This piece joins two folding propeller blades to a drone's motor.

Datum: the motor's axis and its top face, in mm. That face has four M3 threads on a 31 circle, at 45 degrees to the blades' line, and a 15.96 pilot, 3 high. Each blade turns on an upright steel sleeve, 9.96 across with a 5.2 bore, 30 from the axis. A 24 mm washer lies under each blade. A strap above takes the sleeves' upper ends, and one M5 screw through each sleeve clamps it to your piece.

At 4,400 rpm each blade pulls outward with 3.9 kN, half of it on your piece. Each also lifts 105 N, about 300 from the axis. Torque peaks at 9.5 N m. The blades must run true to the axis. Spray and grit. 1,600 a year.

The screw should clamp and nothing else, so each sleeve stands in a 10 mm seat, 2 mm deep. The seat takes 1,950 N on 10 x 2 mm, or 98 MPa, which 6061-T6 bears. Below it an M5 thread runs through the remaining 8 mm.

The bar is 10 mm thick and 24 mm wide, the width of the blades' washers. The stress from lift is highest at the pivots: 105 N x 270 mm is 28 N m. Counting only the 14 mm left beside the seat, that is about 120 MPa, without any help from the strap.

Round the motor's axis it widens to 42 mm, to make room for the four screws beside a 16 mm bore, and 8 mm fillets blend the two widths. The bore is reamed to fit the pilot.

It is milled in two set-ups. Bore and pivots are made in the first, so both blades sit at the same radius.

CAD program (CadQuery, mm):

```python
"""Hub."""

import math
import cadquery as cq

SIDES = (-1, 1)  # left, right
CLEAR = {3: 3.4, 4: 4.5, 5: 5.5, 6: 6.4}  # ISO 273 medium, and close for M6
SHAFT_HEAD = (16, 3)
HUB_PCD = 31
HUB_L = 116
HUB_W = 24
HUB_D = 42
HUB_T = 10
BLADE_PIVOT = 30
SLEEVE_D = 10
SLEEVE_SEAT = 2

PIVOTS = [(s * BLADE_PIVOT, 0) for s in SIDES]


def hub_flat():
    bar = cq.Workplane("XY").rect(HUB_L, HUB_W).extrude(HUB_T).edges("|Z").fillet(8)
    disc = cq.Workplane("XY").circle(HUB_D / 2).extrude(HUB_T)
    return (
        bar.union(disc)
        .edges("|Z")
        .filter(lambda e: abs(math.hypot(e.Center().x, e.Center().y) - HUB_D / 2) < 0.01)
        .fillet(8)
    )


result = (
    hub_flat()
    .faces(">Z")
    .workplane(origin=(0, 0, HUB_T))
    .hole(SHAFT_HEAD[0])
    .polarArray(HUB_PCD / 2, 45, 360, 4)
    .hole(CLEAR[3])
    .pushPoints(PIVOTS)
    .cboreHole(5, SLEEVE_D, SLEEVE_SEAT)
)
```
